A 0.59 kg battery, 180 mm long and 72 × 22.5 mm in section, lies on a sheet-metal tray between two upright plates 183 mm apart, and something must cushion each end against a 30 g launch and the landing that follows. Each plate is 64 mm wide and rises 23 mm from the tray's floor out of a bend of 1.5 mm inside radius; the battery's leads leave through a centred window in it, 22 mm wide, from 5 to 17.5 mm above the floor, with 3 mm corners. Two go into each of 100 aircraft a year.

The plates leave 3 mm more than the battery's length, so each end gets 1.5 mm of EPDM sheet, laser-cut. Launch presses 0.59 kg × 294 m/s² = 174 N onto about 1,130 mm² of rubber. That is 0.15 MPa, which a thin solid sheet takes without squashing flat; soft foam would bottom out.

The piece is 64 × 21.5 mm. Its lower edge stands 1.5 mm above the floor, so that it lies flat on the plate and not in the bend. Its window is 21 × 11.5 mm, half a millimetre smaller all round than the one in the metal. The leads therefore bear on rubber and not on a cut sheet edge. The shape is symmetrical from side to side, so one piece serves both ends.

CAD program (build123d, mm):

```python
"""Battery bumper, drawn flat: x runs across the tray and y upward, with the tray's floor at y = -11.5.
Heights in the tray are called z below; they are the sketch's y."""

from build123d import *

TRAY_T = 1.5
TRAY_W = 64
TRAY_BEND = 1.5
TRAY_Z = -13
DECK_Z = 13
TRAY_WINDOW, TRAY_WINDOW_R = (-11, 11, -6.5, 6), 3  # x0, x1, z0, z1: the battery's leads pass through the two upright plates
PAD_T = 1.5


def rounded_box(x0, x1, y0, y1, r, plane=Plane.XY):
    with BuildSketch(plane) as sketch:
        with Locations(((x0 + x1) / 2, (y0 + y1) / 2)):
            RectangleRounded(x1 - x0, y1 - y0, r)
    return sketch.sketch


def bumper_outline():
    """One covers each upright plate. Its window is smaller than the plate's, so that the leads bear on rubber."""
    x0, x1, z0, z1 = TRAY_WINDOW
    with BuildSketch() as sketch:
        add(rounded_box(-TRAY_W / 2, TRAY_W / 2, TRAY_Z + TRAY_T + TRAY_BEND, DECK_Z - TRAY_T, 0.5))
        add(rounded_box(x0 + 0.5, x1 - 0.5, z0 + 0.5, z1 - 0.5, TRAY_WINDOW_R - 0.5), mode=Mode.SUBTRACT)
    return sketch.sketch


with BuildPart() as part:
    extrude(bumper_outline(), PAD_T)

result = part.part
```
